- Stiffens the corner where a vertical post stands on a horizontal rail, at each side of a desktop router's gantry.
- Datum: the inside corner. Post and rail are 20 mm wide, at 90 degrees, each with a slot for M5 nuts along its middle.
- A metal bracket with 28 mm legs already fills the corner and must stay in place.
- On the post, a rod support begins 112 mm above the corner. The rail is free.
- Load: 20 N fore and aft at the cutter, up to 110 mm above the rail's top. With the carriage at one side, nearly all of that 2.2 N m reaches one corner.
- M5 screws with captive 10 mm washers, driven square to post and rail.
- Indoors, in view of the user. 10,000 a year.

The further its screws stand from the corner, the less force they carry. I put them at 80 mm, where 2.2 N m becomes 27.5 N. The legs end at 88 mm, well below the rod support. The inner edge runs from 68 mm to 68 mm, so the bracket keeps its room.

Loads this small suit a plastic moulding, and ABS is stiff enough and looks tidy. A solid bar 19.6 mm thick would cool slowly and sink, so roughly triangular windows go right through it. They leave a truss with 2.2 mm webs between two chords about 4.4 mm thick.

The mould parts in the middle plane, and both halves lean by 0.5 degrees. Each screw hole needs a slide: it is 5.5 mm through a 4 mm floor, then an 11 mm counterbore that lets the washer and the driver in through the sloping face.

The model, in CadQuery:

```python
"""Brace."""

import math
import cadquery as cq

BRACE_LEG, BRACE_TOE, BRACE_HEEL, BRACE_W, BRACE_HOLE = 88, 8, 68, 19.6, 80
BRACE_FLOOR, BRACE_CBORE = 4, 11
TRUSS_PITCH, TRUSS_WEB, TRUSS_BAND, TRUSS_FIRST, TRUSS_END = 13, 2.2, 15.5, 15, 72.4
M5_CLEAR = 5.5
DRAFT = 0.5
SIDES = (-1, 1)


def lean(depth, angle=DRAFT):
    return depth * math.tan(math.radians(angle))


def truss_windows():
    """Cells of a square lattice, cut to a band along the brace."""
    middle = (BRACE_LEG + BRACE_TOE + BRACE_HEEL) / 2
    low, high, cell = middle - TRUSS_BAND / 2, middle + TRUSS_BAND / 2, TRUSS_PITCH - TRUSS_WEB
    rows = [TRUSS_FIRST + TRUSS_PITCH * (k - 0.5) for k in range(6)]
    return (
        cq.Sketch()
        .push([(middle + s * TRUSS_PITCH / 2 - y, y) for y in rows for s in SIDES])
        .rect(cell, cell)
        .reset()
        .polygon([(low, 0), (high, 0), (0, high), (0, low), (low, 0)], mode="i")
        .push([((TRUSS_END + 4) / 2, (TRUSS_END + 4) / 2)])
        .rect(TRUSS_END - 4, TRUSS_END - 4, mode="i")
        .reset()
    )


BRACE_SCREWS = [
    cq.Plane(origin=(BRACE_HOLE, 0, 0), xDir=(1, 0, 0), normal=(0, 0, 1)),
    cq.Plane(origin=(0, BRACE_HOLE, 0), xDir=(0, 1, 0), normal=(0, 0, -1)),
]


def brace_hole(top):
    return [(0, 0), (M5_CLEAR / 2, 0), (M5_CLEAR / 2, BRACE_FLOOR), (BRACE_CBORE / 2, BRACE_FLOOR), (BRACE_CBORE / 2 + lean(top - BRACE_FLOOR), top), (0, top)]


side = [(BRACE_HEEL, 0), (BRACE_LEG, 0), (BRACE_LEG, BRACE_TOE), (BRACE_TOE, BRACE_LEG), (0, BRACE_LEG), (0, BRACE_HEEL)]
windows = (
    cq.Workplane("XY", origin=(0, 0, -BRACE_W / 2))
    .placeSketch(truss_windows())
    .extrude(BRACE_W / 2, taper=DRAFT)
)
part = (
    cq.Workplane("XY")
    .polyline(side)
    .close()
    .extrude(BRACE_W / 2, taper=DRAFT)
    .cut(windows.mirror("XY"))
    .mirror("XY", union=True)
)
for at in BRACE_SCREWS:
    part = part.cut(
        cq.Workplane(at).polyline(brace_hole(BRACE_LEG)).close().revolve(360, (0, 0, 0), (0, 1, 0))
    )

result = part
```
